An infrared distance sensor looks forward through the nose of a disinfection robot, and its opening needs a cover that keeps out fog and hides the sensor. The opening is 82 wide and 28 high with 2 mm corners, in painted steel 1.2 mm thick. Taking its centre as datum, the steel is flat for 150 mm to each side and 40 mm up and down. The sensor has two lenses 12 mm across, at 12 mm left and right of the datum, and its front stands 28 mm behind the steel's inner face. Nothing may stand proud of the nose. The only load is a cleaning cloth. Build rate: 600 a year.

The cover has to be dark to the eye and clear to infrared, which dyed acrylic sheet offers. It is a flat shape, so laser cutting from sheet makes it without a tool.

I put it behind the steel, where it can't stand proud and a cloth presses it against nothing but its bond. It measures 98 by 44 mm, which gives an 8 mm border all round the opening for adhesive and closes the gap to fog. The bond needs no screws or holes in the visible nose. At 2 mm thick it takes little of the 28 mm in front of the sensor. Corners of 3 mm leave no sharp points to chip when it is handled.

CAD program (build123d, mm):

```python
"""Nose window."""

from build123d import *

WINDOW_W = 82
WINDOW_H = 28
GLASS_T = 2


def rounded(hx, hy, r, plane=Plane.XY, spots=((0, 0),)):
    """Rectangles of half sizes hx, hy with round corners; slots if r is the smaller of them."""
    with BuildSketch(plane) as sketch:
        with Locations(*spots):
            if r == min(hx, hy):
                SlotOverall(2 * max(hx, hy), 2 * r, rotation=0 if hx > hy else 90)
            else:
                RectangleRounded(2 * hx, 2 * hy, r)
    return sketch.sketch


with BuildPart() as part:
    extrude(rounded(WINDOW_W / 2 + 8, WINDOW_H / 2 + 8, 3), amount=GLASS_T)

result = part.part
```
